In a robot gripper a motor drives a worm, and this part passes the motion to the pinion shaft that moves the jaws. The grip must hold when the motor is off.

- Worm: hardened steel, single start, right-hand, module 0.6, 14.4 mm pitch diameter; its axis crosses 21 mm from the shaft's.
- Heights start at the top face of the shaft's lower bearing. The worm's axis is at 26 mm, the upper bearing begins at 32 mm.
- Shaft: 8 mm, with a 3 mm cross pin, 12 mm long, at 11 mm. The lower bearing's inner ring is 10.6 mm across at its shoulder; the part may rest on it, but not on the outer ring.
- The room round the shaft is 33 mm across.
- Torque: 1.35 N·m lasting, 3.6 N·m at peak.
- Greased for life. 2,000 a year.

The centres fix the tooth count: (2 × 21 - 14.4) / 0.6 = 46 teeth, on a 27.6 mm pitch circle. They lean by the worm's lead angle, atan(0.6 / 14.4) = 2.4°. At that angle the wheel can't drive the worm back once friction exceeds 0.042.

Against a hard steel worm I want a softer partner that beds in: phosphor bronze. The blank is turned and the teeth are hobbed straight across a 7 mm rim. A throated wheel would touch over more area, but running in wears contact bands into these flanks.

The rim is centred on the worm at 26 mm. A 14 mm hub reaches from it down to the bearing and carries the cross pin. At 3.6 N·m the pin sees 450 N at each side of the shaft, or 64 MPa. The hub's foot tapers to 10.4 mm, so it rests on the inner ring only. The 8.03 mm bore slides onto the shaft.

The part in build123d (millimetres):

```python
"""Worm wheel. Z runs up the shaft from the height of the worm's axis, so the lower bearing's top face is at z = -26.
GUIDE_TOP (that same face), WORM_Z and WHEEL_PIN_Z are heights from the gripper's mounting face, above the wheel."""

import math
from build123d import *

BEARINGS = {"6805": (25, 37, 7, 28.8), "6802": (15, 24, 5, 17.9), "688": (8, 16, 5, 10.6), "626": (6, 19, 6, 10.2)}  # bore, outside, width, inner ring
GUIDE_TOP = -61
BACKLASH = 0.08
WORM_MODULE = 0.6
WHEEL_TEETH = 46
WHEEL_W = 7
WORM_D = 14.4
WORM_Z = -35
WORM_ANGLE = math.degrees(math.atan(WORM_MODULE / WORM_D))  # 2.4 degrees: the jaws hold without power from a friction of 0.04
WHEEL_PIN, WHEEL_PIN_Z, WHEEL_PIN_TURN = (3, 12), -50, 28.1  # turned so far from a tooth of the wheel


def tan(angle):
    return math.tan(math.radians(angle))


def polar(r, angle):
    return r * math.cos(math.radians(angle)), r * math.sin(math.radians(angle))


def top(z):
    return Plane.XY.offset(z)


def broken(corners):
    """An outline whose corners (u, v, chamfer) are broken."""
    points = []
    for before, (u, v, *edge), after in zip(corners[-1:] + corners, corners, corners[1:] + corners[:1]):
        for other in (before, after) if edge else ():
            share = edge[0] / math.dist((u, v), other[:2])
            points.append((u + (other[0] - u) * share, v + (other[1] - v) * share))
        points += [] if edge else [(u, v)]
    return points


def half_section(profile):
    """The sketch of a turned outline (radius, z, chamfer)."""
    with BuildSketch(Plane.XZ) as section:
        Polygon(*broken(profile), align=None)
    return section.sketch


def holes(face, points, d, depth):
    """Drills into a face of the part that is being built."""
    with Locations(*[face.location * Pos(*point) for point in points]):
        Cylinder(d / 2, depth, align=(Align.CENTER, Align.CENTER, Align.MAX), mode=Mode.SUBTRACT)


def gear_outline(module, teeth):
    """Involute teeth of 20 degrees, one of them on +X."""
    r = module * teeth / 2
    base, tip, root = r * math.cos(math.radians(20)), r + module, r - 1.25 * module
    unwound = lambda at: math.degrees(math.sqrt((at / base) ** 2 - 1) - math.acos(base / at))
    half = lambda at: 90 / teeth - math.degrees(BACKLASH / 2 / r) + unwound(r) - unwound(max(at, base))
    radii = [root] * (root < base) + [max(base, root) + (tip - max(base, root)) * k / 4 for k in range(5)]
    with BuildSketch() as outline:
        with BuildLine():
            for middle in (360 * k / teeth for k in range(teeth)):
                Spline([polar(at, middle - half(at)) for at in radii])
                RadiusArc(polar(tip, middle - half(tip)), polar(tip, middle + half(tip)), -tip)
                Spline([polar(at, middle + half(at)) for at in radii[::-1]])
                RadiusArc(polar(root, middle + half(root)), polar(root, middle + 360 / teeth - half(root)), -root)
        make_face()
    return outline.sketch


WHEEL_BORE, WHEEL_R = (BEARINGS["688"][0] + 0.03) / 2, WORM_MODULE * (WHEEL_TEETH / 2 + 1)
WHEEL_PROFILE = [(WHEEL_BORE, GUIDE_TOP - WORM_Z, 0.3), (5.2, GUIDE_TOP - WORM_Z), (7, GUIDE_TOP - WORM_Z + 1.8), (7, -WHEEL_W / 2),
                 (WHEEL_R, -WHEEL_W / 2), (WHEEL_R, WHEEL_W / 2), (WHEEL_BORE, WHEEL_W / 2)]
WHEEL_PIN_FACE = Plane((*polar(7, WHEEL_PIN_TURN), WHEEL_PIN_Z - WORM_Z), z_dir=polar(1, WHEEL_PIN_TURN))

twist = math.degrees(WHEEL_W * tan(WORM_ANGLE) / (WORM_MODULE * WHEEL_TEETH))
with BuildPart() as wheel:
    loft([Pos(0, 0, side * WHEEL_W / 2) * Rot(0, 0, side * twist) * gear_outline(WORM_MODULE, WHEEL_TEETH) for side in (-1, 1)], ruled=True)
    revolve(half_section(WHEEL_PROFILE[:4] + [(WHEEL_BORE, -WHEEL_W / 2)]), Axis.Z)
    holes(top(WHEEL_W / 2), [(0, 0)], 2 * WHEEL_BORE, WHEEL_W)
    holes(WHEEL_PIN_FACE.offset(1), [(0, 0)], WHEEL_PIN[0] + 0.02, 16)

result = wheel.part
```
